Inside a solar laminate, cells are joined in series, the back of each to the front of the next. Eleven equal conductors side by side, 15 mm apart, make every joint; this is one of them.

- The cells are 182 mm wide, 91 mm long and 0.2 mm thick. They lie in one plane with 1 mm between them.
- The conductor is soldered along both cells. It must not bend over the cell edges at the gap, nor reach the far edge of either cell, where it could short that cell.
- The cover glass is 0.5 mm in front of the cells and must not be touched.
- No bright line wider than 1 mm may show from the front, and shading costs power.
- Each conductor carries 0.58 A at work and 1.84 A in the reverse-current test.
- It is sealed in clear film, at −40 to +85 °C.
- Volume: 1,056 million a year.

Soft, tinned copper wire is kinked and cut to length on the line that solders the cells, with no separate handling.

The wire is flat, 0.5 × 0.2 mm. Eleven of them shade 11 × 0.5 / 182 = 3% of the cell, and each line is half the width allowed. The 0.2 mm thickness leaves 0.3 mm of film between wire and glass.

In the reverse-current test a wire gives off at most 1.84² × 0.17 Ω/m × 0.18 m = 0.1 W, into the cells it lies on.

Its centre line must step 0.4 mm, one cell plus one wire thickness, to pass from back to front. The step with both its bends takes 0.9 mm, so it stays within the 1 mm gap and off the cell edges. The bends have an inside radius of 0.4 mm, twice the thickness.

Each leg runs 89 mm from the middle of the gap. It ends 2.5 mm short of the cell's far edge, so it can't bridge to the next joint.

The model, in build123d:

```python
"""Link wire."""

from build123d import *

CELL_T = 0.2
WIRE_W, WIRE_T = 0.5, 0.2
WIRE_LEG = 89
KINK_RUN = 0.6
KINK_R = 0.5
ON_CELL = (CELL_T + WIRE_T) / 2
leg = WIRE_LEG

with BuildPart() as wire:
    with BuildLine(Plane.YZ):
        FilletPolyline((-leg, ON_CELL), (-KINK_RUN / 2, ON_CELL), (KINK_RUN / 2, -ON_CELL), (WIRE_LEG, -ON_CELL), radius=KINK_R)
    with BuildSketch(Plane.XZ.offset(leg)), Locations((0, ON_CELL)):
        Rectangle(WIRE_W, WIRE_T)
    sweep()

result = wire.part
```
